The side guard of a machine cell is a welded frame of 38.1 mm square tube, filled with upright steel bars of 6.35 mm diameter. Half-way up, a horizontal member has to tie the two end uprights, which stand 1,841.9 mm apart, and keep 45 bars at 40 mm pitch; the first and last bar are 40.95 mm from the uprights. Near the front end it also carries an emergency stop box on its outside, held by two M5 screws into the box's back, 40 mm apart and centred on the first bar. Passers-by must not be able to undo these screws. The guard stands indoors and is powder coated after welding. One is needed in each of 20 cells a year.

Bars that run past the rail would need 45 separate joints, so they pass through it instead. The rail is the guard's own 38.1 mm square tube with a 2 mm wall, sawn to 1,841.9 mm and welded between the uprights. Holes of 6.5 mm go through both top and bottom walls at each bar. That leaves 0.15 mm of play, enough to thread the bars in and little enough to hold the pitch without welding them here.

The stop box is screwed on from inside the tube. Its two 5.5 mm holes are in the outer wall, 20 mm either side of the first bar, so screws and bar do not meet. Opposite each, an 11 mm opening in the inner wall lets the screw head and driver in. The heads can then be reached only from inside the guard.

The model, in build123d:

```python
"""Left mid rail. Z runs from its front end to the rear, +Y is up and +X is the guard's outside.

GUARD_Y, SIDE_BARS and STOP_BOX_Y are places along the cell; MID_START is the rail's front end among them.
"""

from build123d import *

CLEAR = {4: 4.5, 5: 5.5, 6: 6.6, 8: 9, 10: 11, 12: 14}  # ISO 273
GUARD, GUARD_WALL, GUARD_R = 38.1, 2, 4
GUARD_Y = (-100, 1780)
GUARD_D = GUARD_Y[1] - GUARD_Y[0]
BAR_HOLE = 6.5
BAR_PITCH = 40
SIDE_BARS = range(-40, 1721, BAR_PITCH)
ACCESS = 11
STOP_BOX_Y = -40
STOP_BOX_SCREWS = 40
RIGHT = (1, 0, 0)
LEFT = (-1, 0, 0)
BACK = (0, 1, 0)
UP = (0, 0, 1)
UNDER = (Align.CENTER, Align.CENTER, Align.MAX)
CUT, BOTH = Mode.SUBTRACT, (-1, 1)


def drill(d, depth, spots, face=UP):
    """Holes into the face that looks toward `face`."""
    with Locations(*[Plane(s, z_dir=face) for s in spots]):
        Cylinder(d / 2, depth, align=UNDER, mode=CUT)


def tube(w, h, wall, r, length, start=0):
    with BuildSketch(Plane.XY.offset(start)) as section:
        RectangleRounded(w, h, r)
        RectangleRounded(w - 2 * wall, h - 2 * wall, r - wall, mode=CUT)
    extrude(section.sketch, length)


MID_START = GUARD_Y[0] + GUARD / 2


def inside_screws(d, spots):
    """Holes for screws whose heads sit inside the tube, and openings for the driver in the wall opposite."""
    drill(d, GUARD_WALL, [(GUARD / 2, y, z) for y, z in spots], RIGHT)
    drill(ACCESS, GUARD_WALL, [(-GUARD / 2, y, z) for y, z in spots], LEFT)


def mid_rail(length, bars):
    tube(GUARD, GUARD, GUARD_WALL, GUARD_R, length)
    drill(BAR_HOLE, GUARD, [(0, GUARD / 2, s) for s in bars], BACK)


with BuildPart() as p:
    mid_rail(GUARD_D - GUARD, [y - MID_START for y in SIDE_BARS])
    inside_screws(CLEAR[5], [(0, STOP_BOX_Y - MID_START + s * STOP_BOX_SCREWS / 2) for s in BOTH])

result = p.part
```
